A cast hood covers a motor on a painting robot and must keep solvent vapour out. Design the seal between hood and housing.

- The housing's rim is a closed wall, 13 mm wide. Its outer edge is the tangent outline round four circles (x, y, radius in mm): −30, −52, 35; 130, −52, 35; 75, 130, 103; −30, 70, 35.
- The hood has the same outline and a 7 mm wall, with a round boss of 11.5 mm radius at each screw.
- Ten M6 screws stand at even steps, 7 mm inside the outer edge, the first at 7% of the circuit, anticlockwise from x −58, y −52.
- Tightened, the faces stand 1.2 mm apart.
- Inside pressure: 50 Pa above the booth in normal work, 0.15 bar at most.
- It meets water-borne paint and ketone and ester thinners, but no grease.
- One per robot, 200 a year.

EPDM bears the ketones and esters named, and with no grease present its weakness to oil does not matter. The gasket is cut from flat sheet by knife, which follows this outline without a moulding tool.

The sheet is 1.5 mm thick. Closed to 1.2 mm, it is squeezed by 20%, enough to take up small errors in the milled faces without a heavy screw load.

The frame is 8 mm wide, just more than the hood's 7 mm wall. That is too narrow for the screws: a 6.6 mm hole set 7 mm in would break through the inner edge. Round ears of 9.5 mm radius surround the holes and leave 6.2 mm of rubber on the inside. On the 13 mm rim, 2.7 mm of that is clamped; the rest overhangs harmlessly into the motor space. Outside each hole, 3.7 mm remains. The ears are trimmed to the outer outline, so nothing shows beyond the hood.

CAD program (build123d, mm):

```python
"""Hood gasket."""

import math
from build123d import *

GASKET = 1.5
CLEAR = {3: 3.4, 4: 4.5, 5: 5.5, 6: 6.6, 8: 9, 10: 11, 12: 13.5, 16: 17.5}


def polar(r, angle, x=0, y=0):
    return x + r * math.cos(math.radians(angle)), y + r * math.sin(math.radians(angle))


def arcs(rounds, grow=0):
    """An outline is a list of circles (x, y, r), anticlockwise, joined by tangents; r < 0 is a hollow. Gives each arc's circle, first angle and sweep."""
    leave = [math.degrees(math.atan2(b[1] - a[1], b[0] - a[0]) - math.acos((a[2] - b[2]) / math.dist(a[:2], b[:2]))) for a, b in zip(rounds, [*rounds[1:], rounds[0]])]
    return [(x, y, r + grow, leave[k - 1], (leave[k] - leave[k - 1]) % math.copysign(360, r)) for k, (x, y, r) in enumerate(rounds)]


def outline(rounds, grow=0, z=0):
    bends = [[(*polar(r, first + sweep * t, x, y), z) for t in (0, 0.5, 1)] for x, y, r, first, sweep in arcs(rounds, grow)]
    return Wire([e for a, b in zip(bends, [*bends[1:], bends[0]]) for e in (Edge.make_three_point_arc(*a), Edge.make_line(a[2], b[0]))])


def around(rounds, inset, count, first=0):
    """Screws at even steps along a rim."""
    rim = outline(rounds, -inset)
    return [tuple(rim.position_at((first + k) / count))[:2] for k in range(count)]


MAIN_MODULE, PINION_TEETH, WHEEL_TEETH = 2.5, 24, 96
MAIN_CENTRES = MAIN_MODULE * (PINION_TEETH + WHEEL_TEETH) / 2
MOTOR_1_ANGLE = 60
CURB = [(-30, -52, 35), (130, -52, 35), (*polar(MAIN_CENTRES, MOTOR_1_ANGLE), 103), (-30, 70, 35)]  # wall round motor 1
HOOD_BOLTS = around(CURB, 7, 10, 0.7)
COVER_BOSS_R = 11.5
shape = CURB
thickness = GASKET
bolts = HOOD_BOLTS
screw = 6
rim = 8

with BuildPart() as sheet:
    with BuildSketch():
        whole = Face(outline(shape) if isinstance(shape, list) else Wire.make_circle(shape))
        add(whole)
        if rim:
            add(Face(outline(shape, -rim) if isinstance(shape, list) else Wire.make_circle(shape - rim)), mode=Mode.SUBTRACT)
        if 0 < rim < 2 * screw:
            with Locations(*bolts):
                Circle(COVER_BOSS_R - 2)
            add(whole, mode=Mode.INTERSECT)
        with Locations(*bolts):
            Circle(CLEAR[screw] / 2, mode=Mode.SUBTRACT)
    extrude(amount=thickness)

result = sheet.part
```
